Between the bottle bay and the toothpick bay of a table caddy, this part keeps the contents apart and takes the pull of the carrying handle. It spans two parallel 3.8 mm rim wires whose facing sides are 120.35 mm apart, at the same height. From the rear one's inner face, two vertical handle legs are welded to its left side at 13 and 73 mm, and a horizontal 3.8 mm bracing wire meets it from each side at 101 mm. In the worst case the legs pull upward with 30 N each and nothing else shares the load. The caddy is used indoors and wiped daily; 30,000 are made a year.

The lift decides the thickness. With the ends taken as simple supports, the front one carries 21.6 N, and the moment at the front leg is 21.6 × 47 = 1,015 N·mm. In 3.8 mm wire that is 188 MPa, below the yield of about 260 MPa; in 3 mm wire it would be 383 MPa and the divider would stay bent.

A straight piece of C10C wire is enough, straightened from coil and cut square. Bare, it would rust under the daily wiping, so the basket is chrome-plated after welding. It also matches the gauge of the rim and the bracing wires, which suits resistance welding.

Each end is butt-welded to the side of a round wire. It is cut 0.5 mm long there, and the weld upsets it into a saddle that wraps the rim by a quarter of its diameter. The metal pushed out forms a collar that stands 0.35 mm proud.

CAD program (CadQuery, mm):

```python
"""Divider, as welded. Drawn upright: z runs forward from the rear rim's inner face, and the rims run along x."""

import cadquery as cq

RIB_D = 3                               # ribs and posts
RIM_D = 3.8                             # rims, rails and handle
FLASH = 0.35                            # how far the collar thrown up by each butt weld stands out
BITE = 0.05                             # how far crossed wires overlap as drawn, clamped in the jig
TOUCH = (RIB_D + RIM_D) / 2 - BITE      # between the centres of a thin and a thick wire
DEPTH = 200                             # of the basket, front to back on the rims' centre lines; 203 over the rims, once they have drawn up to the napkin posts
LONG_PITCH = 27.5
POST_X = -LONG_PITCH                    # the napkin posts, just behind the rear rim; from the middle of the basket
BOTTLE_BAY = (POST_X + TOUCH, DEPTH / 2)
DIVIDER_L = BOTTLE_BAY[1] - BOTTLE_BAY[0] - RIM_D
span = DIVIDER_L

wrap = RIM_D / 4
ends = [(0, -1), (span, 1)]
rail = cq.Workplane("XY", origin=(0, 0, -wrap)).circle(RIM_D / 2).extrude(span + 2 * wrap)
for z, out in ends:
    collar = cq.Solid.makeTorus(
        (RIM_D - FLASH) / 2, 1.5 * FLASH, cq.Vector(0, 0, z + out * FLASH / 2), cq.Vector(0, 0, 1)
    )
    rail = rail.union(cq.Workplane(obj=collar))
for z, out in ends:
    rim = (
        cq.Workplane("YZ", origin=(0, 0, z + out * RIM_D / 2))
        .circle(RIM_D / 2)
        .extrude(RIM_D, both=True)
    )
    rail = rail.cut(rim)

result = rail
```
